Two identical cross members stiffen the raised tail of a 90 kg outdoor robot, 200 a year in all. Each lies on a 4.8 mm aluminium floor sheet and carries two lengthwise aluminium rails, 25.4 mm wide and centred 196 mm either side of the middle, whose undersides should be about 25 mm above the sheet. Castors under the sheet, 158 mm either side of the middle, push up with as much as 600 N each on a kerb. One member also carries two posts, 105 mm either side, each pressing down with 200 N. A charging unit is held down on top by M5 screws 34 mm either side of the middle. The rear bumper's screws lie 80 mm either side of the middle, 11 mm above the sheet; their key comes from inside the robot, straight across this member, and needs a 10 mm clear way.

Sheet and rails are aluminium and get welded, so I take 6061 square tube, 25.4 mm with a 3.2 mm wall, which also gives the rail height. Sawn to 417.4 mm, its ends are flush with the rails' outer faces.

A castor's 600 N acts 38 mm inside its rail, which makes 23 N m; the posts' 200 N make less, and bend the tube the other way. Even if one tube takes all of it, the stress is about 15 MPa at the weakest section, where the top wall is drilled, and that is low even for metal softened by welding.

The wall would hold only four turns of an M5 thread, so the two top holes are 7 mm, for blind rivet nuts. The key's ways are 11 mm holes through both side walls, 11 mm above the underside. They sit near mid-height, where they cost little stiffness. The holes are symmetrical about the middle, so one part serves both places.

The part in build123d (millimetres):

```python
"""Tail tube. Its z runs across the robot and its y up, from the tube's middle; the sheet is at y = -12.7."""

from build123d import *

TUBE, TUBE_WALL = 25.4, 3.175
RIVET_NUT = {5: (7, 10, 1, 14.5, 5.5), 6: (9, 13, 1.5, 16.5, 6.5)}  # blind rivet nuts: hole, head, its thickness, length under it, thread
RAIL_X = 196
GUIDE_X = 80
GUIDE_H = 11
KEY_WAY = 11
SLIDE_X = 34
DOWN = (Align.CENTER, Align.CENTER, Align.MAX)


def facing(point, way, x=None):
    """A place at the point whose z axis runs that way."""
    return Location(Plane(point, x_dir=x, z_dir=way))


def drilled(diameter, depth):
    """A plain hole down from each of the current places."""
    Cylinder(diameter / 2, depth, align=DOWN, mode=Mode.SUBTRACT)


def tube(length):
    """Square tube along z, about its middle."""
    with BuildPart(mode=Mode.PRIVATE) as piece:
        Box(TUBE, TUBE, length)
        Box(TUBE - 2 * TUBE_WALL, TUBE - 2 * TUBE_WALL, length, mode=Mode.SUBTRACT)
    return piece.part


def cross_piece(length, spacing, size):
    with BuildPart(mode=Mode.PRIVATE) as piece:
        add(tube(length))
        with Locations(*[facing((0, TUBE / 2, x), (0, 1, 0)) for x in (-spacing, spacing)]):
            drilled(size, 6)
    return piece.part


with BuildPart() as piece:
    add(cross_piece(2 * RAIL_X + TUBE, SLIDE_X, RIVET_NUT[5][0]))
    with Locations(*[facing((0, GUIDE_H - TUBE / 2, x), (1, 0, 0)) for x in (-GUIDE_X, GUIDE_X)]):  # for the key to the rear bumper's screws
        Hole(KEY_WAY / 2)

result = piece.part
```
